An 8 mm elastic cord runs across the rear of a robot. Pulled straight, it would lie over the battery and stop it from being lifted out. Two posts on the rear rail hold the cord back.

- Mounting: the rail's top flange, 3 mm thick, with a 5.5 mm hole for each post, 48 mm apart.
- The cord's axis runs 20 mm above the flange, behind the posts.
- The cord is under 210 N and bends by at most 13.5 degrees at a post, so it pushes the post forward with about 50 N.
- It must not climb off when the battery is lifted past it, and must slide without chafing as the cord stretches.
- Two a year, used indoors.

A grooved round post guides the cord and lets it slide. It is 16 mm across and 28 mm high, with a groove from 15 to 25 mm that centres on the cord's height. The groove is 10 mm wide for the 8 mm cord and 10 mm across at its floor, so a 3 mm lip above and below holds the cord in. The cord comes up to the posts from lower down on either side and so settles on the lower lip, where a sharp edge would chafe it. Both edges of the groove are therefore rounded to 1 mm.

The post is turned from aluminium bar: grooved, rounded at the groove's edges, drilled and parted off. A 5.5 mm bore lets one long M5 screw clamp it to the flange, so it needs no thread of its own.

The push of 50 N at 20 mm makes 1 N m at the foot. Over the foot's 8 mm radius, 125 N of screw tension resists that, far less than an M5 screw gives. At the lower end of the groove the wall is 2.25 mm thick. The push bends it with only about 3 MPa, but the screw, tightened to 5 kN, squeezes its 55 mm² with about 90 MPa. Bar of 6061-T6 yields at about 240 MPa, so it holds.

The part in CadQuery (millimetres):

```python
"""Cord post. Leads the shock cord along the rear rail, behind the battery."""

import cadquery as cq

NO_4 = 2.84
CLEAR = {NO_4: 3.2, 4: 4.5, 5: 5.5, 6: 6.6, 8: 9, 10: 10.5}
CORD_POST_D = 16
CORD_POST_H = 28
CORD_NECK_D = 10
CORD_NECK = (15, 25)
CORD_LIP_R = 1                          # the cord slides on the groove's edges


def spacer(d, bore, length):
    return cq.Workplane("XY").circle(d / 2).circle(bore / 2).extrude(length)


groove = spacer(CORD_POST_D + 1, CORD_NECK_D, CORD_NECK[1] - CORD_NECK[0])
post = spacer(CORD_POST_D, CLEAR[5], CORD_POST_H).cut(groove.translate((0, 0, CORD_NECK[0])))

# of the four outer rims, the two in the middle are the groove's
rims = post.edges(cq.selectors.RadiusNthSelector(-1)).sort(lambda e: e.Center().z)
result = rims[1:3].fillet(CORD_LIP_R)
```
